Background: the chamber of a benchtop autoclave is a horizontal steel cylinder, loaded from the front. This part closes its rear for good.

- Rated pressure is 2.8 bar; in use it holds saturated steam at up to 137 °C. Every vessel is proof-tested with water at 4.2 bar.
- It meets a shell of 381 mm bore and 3 mm wall, edge to edge. The shell is 316 steel that can be welded.
- A loaded tray reaches 32 mm behind the shell's edge. Its lower corners are there 182 mm from the vessel's axis and must not touch.
- The safety valve's pipe starts on the axis, from a socket of 22 mm diameter, tapped G1/4.
- The machine's rear panel is 183 mm behind the shell's edge. Socket, fitting and pipe bend take 77 mm of that.
- Wet steam touches the inside, which is wiped clean.
- Quantity: 400 a year.

A flat end bends under pressure. Clamped at its rim and held to 100 MPa, it would need √(0.75 × 0.28 × 190.5² / 100) = 8.7 mm. A dished one carries the load mostly as tension, so the shell's own 3 mm is enough, and the two edges match at the weld.

The crown has an inside radius of 381 mm, the knuckle 40 mm. The crown sees 0.28 × 381 / (2 × 3) = 18 MPa. The knuckle raises that by ¼ × (3 + √(381 / 40)) = 1.52, to 27 MPa, or 41 at the proof test.

A straight skirt of 20 mm comes before the knuckle. It keeps the weld out of the curve and gives the tray room: 32 mm behind the shell the inside radius is still 189 mm. Without the skirt it would be 174, and the tray's corners would hit.

The end is 98 mm deep outside, which leaves space for the pipe. It is spun from 316 sheet, which resists wet steam, with a 12 mm hole in the centre, and polished.

The model, in FreeCAD:

```python
"""Dished end. The vessel's axis is y, which points to the rear; the shell's edge is at y = 485."""

import math

import FreeCAD as App
import Part
from FreeCAD import Vector

DEPTH = 670
BORE_R, WALL = 190.5, 3
SHELL_END = 485
SKIRT = 20
KNUCKLE = 40
CROWN = 381
CROWN_Y = SHELL_END + SKIRT - math.sqrt((CROWN - KNUCKLE) ** 2 - (BORE_R - KNUCKLE) ** 2)
PORT_D = 12


def dome(grow):
    """The torispherical end, solid, so much larger than its inside."""
    knuckle, crown = Vector(BORE_R - KNUCKLE, SHELL_END + SKIRT, 0), Vector(0, CROWN_Y, 0)
    side, apex = knuckle + Vector(KNUCKLE + grow, 0, 0), crown + Vector(0, CROWN + grow, 0)
    blend = math.degrees(math.atan2(knuckle.y - crown.y, knuckle.x))
    outline = Part.makePolygon([apex, Vector(0, SHELL_END, 0), Vector(side.x, SHELL_END, 0), side])
    profile = Part.Wire(outline.Edges + [
        Part.makeCircle(KNUCKLE + grow, knuckle, Vector(0, 0, 1), 0, blend),
        Part.makeCircle(CROWN + grow, crown, Vector(0, 0, 1), blend, 90),
    ])
    return Part.Face(profile).revolve(Vector(0, 0, 0), Vector(0, 1, 0), 360)


port = Part.makeCylinder(PORT_D / 2, DEPTH, Vector(0, 0, 0), Vector(0, 1, 0))

result = dome(WALL).cut(dome(0)).cut(port)
Part.show(result)
```
